Forty electronics cabinets a year ride upright on a robot's mast in light rain. This part forms the four sides between back plate and lid. Datum: the back plate's front face; widths from the middle.

- Back plate: 230 x 400 mm, corners of 14 mm radius, weldable aluminium.
- Lid: its inner face stands 128 mm out, on four hexagonal pillars, 10 mm across flats, centred on the corner radii. It carries a 6 mm foam seal that wants squeezing to about 4 mm.
- The devices reach 56 mm out; plugs and cable loops need the rest.
- On the roof: a 0.1 kg lidar with four M3 screws on a 44 mm square, 49.5 mm out. Its cable grommet needs a 16 mm hole, 77.5 mm out and 52 mm left.
- M16 stems: a post 53.5 mm out and 86 mm left, pressing down with 50 N, and an aerial 85.5 mm out and 66 mm right.

Four separate walls would mean four welded corners, each a possible leak. One strip of 1.5 mm 5052 aluminium, rolled round the four corners, has a single seam. It lies in the middle of the underside, where rain doesn't stand. The alloy bends and welds well and is light, which matters high on a mast.

The outline follows the back plate, 230 x 400 mm with 14 mm corners, so the two are welded edge to face. The strip is 124 mm deep: with the lid at 128 mm, its front edge presses 2 mm into the foam.

All roof holes are cut while the strip is flat: 16.5 mm for post and aerial, 16 mm for the grommet and four of 3.4 mm for the lidar. The post stands close to a corner, where the side wall backs up the thin roof.

The part in build123d (millimetres):

```python
"""Cabinet shell.

Origin: the middle of the back plate's front face. The lid lies toward -x, the robot's right toward +y, and z is up.
LIDAR_X, POST, LIDAR_GROMMET and AERIAL count x from the robot's origin, where the back plate's front face is at CABINET_IN.
"""

from functools import cache
from build123d import *

X, Y, Z = Vector(1, 0, 0), Vector(0, 1, 0), Vector(0, 0, 1)
CUT = Mode.SUBTRACT
CLEAR = {2.5: 2.9, 3: 3.4, 4: 4.5, 5: 5.5, 6: 6.6, 8: 9, 10: 10.2}


def grid(us, vs):
    return [(u, v) for u in us for v in vs]


def both(half):
    return -half, half


BOX_FRONT = -183
BOX_T = 2
SHIM_T, CABINET_GAP = 1.5, 20
BRACKET_X = BOX_FRONT - SHIM_T
BRACKET_T = 6
CABINET_X = BRACKET_X - BRACKET_T - CABINET_GAP
CABINET_W = 230
CABINET_H = 400
CABINET_DEEP = 124
CABINET_T = 1.5
CABINET_R = 14
CABINET_IN = CABINET_X - BOX_T
LIDAR_X, LIDAR_SCREWS = -262, grid(both(22), both(22))
POST, LIDAR_GROMMET = (-266, -86), (-290, -52)
AERIAL = (-298, 66)


def frame(origin, z_dir=Z, x_dir=None):
    z_dir = Vector(z_dir).normalized()
    hint = Vector(x_dir) if x_dir is not None else X if abs(z_dir.X) < 0.9 else Y
    return Plane(origin, hint - z_dir * hint.dot(z_dir), z_dir)


def end_view(x=0):
    """Sketch plane in y and z; it faces +x, away from the lid."""
    return Plane.YZ.offset(x)


def bosses(plane, points, d, depth, mode=Mode.ADD):
    with BuildSketch(plane) as sketch:
        with Locations(*points):
            Circle(d / 2)
    extrude(sketch.sketch, depth, dir=plane.z_dir, mode=mode)


def holes(plane, points, d, depth):
    bosses(plane, points, d, depth, CUT)


def cabinet_hoop(depth, grow=0):
    """A strip rolled round the four corners, its seam welded underneath."""
    with BuildPart() as piece:
        with BuildSketch(end_view()):
            for more, mode in ((grow, Mode.ADD), (grow - CABINET_T, CUT)):
                RectangleRounded(CABINET_W + 2 * more, CABINET_H + 2 * more, CABINET_R + more, mode=mode)
            with Locations((0, -CABINET_H / 2)):
                Rectangle(0.4, 10, mode=CUT)
        extrude(amount=-depth)
    return piece.part


@cache
def make_cabinet_shell():
    with BuildPart() as piece:
        add(cabinet_hoop(CABINET_DEEP))
        roof = frame((-CABINET_IN, 0, CABINET_H / 2))
        holes(roof, [POST, AERIAL], 16.5, -CABINET_T)
        holes(roof, [LIDAR_GROMMET], 16, -CABINET_T)
        holes(roof, [(LIDAR_X + u, v) for u, v in LIDAR_SCREWS], CLEAR[3], -CABINET_T)
    return piece.part


result = make_cabinet_shell()
```
